In the hub of a drone's lift motor, two sealed ball bearings of 12 × 28 × 8 mm sit in one aluminium bore of 27.98 mm. This part keeps their outer rings apart.

Datum: the upper face of the lower bearing. The lower face of the upper bearing lies 17 mm above it. A sleeve of 15 mm outside diameter, also 17 mm long, is clamped between the inner rings and spins with them at up to 4,400 rpm. The part may touch only the outer rings and must stay off the seals. It passes on the lower bearing's share of the lift, at worst the whole 265 N, and it has to drop into the bore without force. Four motors per aircraft make 9,600 a year.

This is a plain ring, so it is turned from 6061-T6 tube, with both faces cut square to length.

The length is 17 mm, the distance between the bearings. It must match the sleeve's length, or clamping the inner rings presses the balls sideways against their tracks. Ring and sleeve are therefore both cut to 17 ± 0.01 mm, which keeps them within 0.02 mm of each other. An outside diameter of 27.9 mm leaves 0.08 mm in the bore, enough to slide in and still stay centred. The bore of 25 mm keeps the ring out at the rim of the bearings, and leaves 5 mm all round to the spinning sleeve.

The wall is then 1.45 mm, with an area of 120 mm². The full 265 N gives only 2.2 MPa, so strength does not decide it. Aluminium also expands nearly as the hub does, so the ring keeps its fit as the motor warms.

CAD program (build123d, mm):

```python
"""Outer spacer."""

import math
from build123d import *

POD_TOP = 44
BEARING_W = 8
BEARINGS_Z = (POD_TOP, 69)
SPACER_L = BEARINGS_Z[1] - BEARINGS_Z[0] - BEARING_W


def sin(degrees):
    return math.sin(math.radians(degrees))


def tan(degrees):
    return math.tan(math.radians(degrees))


def spot(location, x=0, y=0, z=0):
    return (location * Pos(x, y, z)).position


def way(location, x=0, y=0, z=0):
    return spot(location, x, y, z) - location.position


def corners(points, closed=True):
    """The lines and arcs through points (x, y) or (x, y, corner radius)."""
    marks = []
    for k, p in enumerate(points):
        here = Vector(*p[:2])
        if len(p) < 3 or not p[2]:
            marks.append([here])
            continue
        back, on = ((Vector(*q[:2]) - here).normalized() for q in (points[k - 1], points[(k + 1) % len(points)]))
        half = back.get_angle(on) / 2
        marks.append([here + back * (p[2] / tan(half)), here + (back + on).normalized() * (p[2] / sin(half) - p[2]), here + on * (p[2] / tan(half))])
    edges = []
    for k, mark in enumerate(marks):
        if len(mark) == 3:
            edges.append(Edge.make_three_point_arc(*mark))
        following = marks[(k + 1) % len(marks)][0]
        if (closed or k + 1 < len(marks)) and (following - mark[-1]).length > 1e-4:
            edges.append(Edge.make_line(mark[-1], following))
    return edges


def outline(points, plane=Plane.XY):
    """A sketch face on the plane, facing the way the plane does."""
    area = sum(a[0] * b[1] - b[0] * a[1] for a, b in zip(points, [*points[1:], points[0]]))
    face = Face(Wire(corners(points if area > 0 else points[::-1])))
    return plane.location * face


def oblong(x0, x1, y0, y1, r=0):
    return [(x0, y0, r), (x1, y0, r), (x1, y1, r), (x0, y1, r)]


def turned(profile, mode=Mode.ADD, at=Location()):
    """Revolves a profile of (radius, height) about Z."""
    return revolve(at * outline(profile, Plane.XZ), Axis(at.position, way(at, z=1)), mode=mode)


def ring(outer, bore, length):
    with BuildPart() as piece:
        turned(oblong(bore / 2, outer / 2, 0, length))
    return piece.part


OUTER_SPACER = (27.9, 25)

result = ring(*OUTER_SPACER, SPACER_L)
```
